Each cable plug needs a readable marking with type, length and serial number. It goes into a recess in the nickel-plated zinc shell. Measured from the recess's centre, this is 30.8 mm long and 14.8 mm wide, with 1.6 mm corner radii and a flat floor 0.15 mm deep.

The marked face slides into a metal cage with only 0.15 mm of clearance, many times over the cable's life, so nothing may stand above the shell or catch an edge. The marking is put on by hand or machine as the last step, after the plug has passed its test. It is handled with bare fingers and must stay legible from 0 to 70 °C. We use 200,000 a year.

The serial number differs on every plug and is known only at the end, so a printed sticker suits better than lettering cast into the shell. I choose white self-adhesive polyester, which resists fingers and rubbing better than paper.

At 0.1 mm thick it lies 0.05 mm below the shell's surface, so the cage slides over it without touching. The outline is 30 x 14 mm, which leaves 0.4 mm all round for placing it. Its corners have 1.2 mm radii, concentric with the recess's, so the gap is even and there is no sharp corner to lift. A steel-rule die cuts it from the web.

The part in FreeCAD (millimetres):

```python
"""Label."""

import FreeCAD as App
import Part
from FreeCAD import Vector

LABEL_L = 30
LABEL_W = 14
LABEL_R = 1.2
LABEL_T = 0.1

label = Part.makeBox(LABEL_L, LABEL_W, LABEL_T, Vector(-LABEL_L / 2, -LABEL_W / 2, 0))
upright_edges = [
    e for e in label.Edges
    if abs(e.Vertexes[0].Z - e.Vertexes[1].Z) > LABEL_T / 2
]
result = label.makeFillet(LABEL_R, upright_edges)

Part.show(result)
```
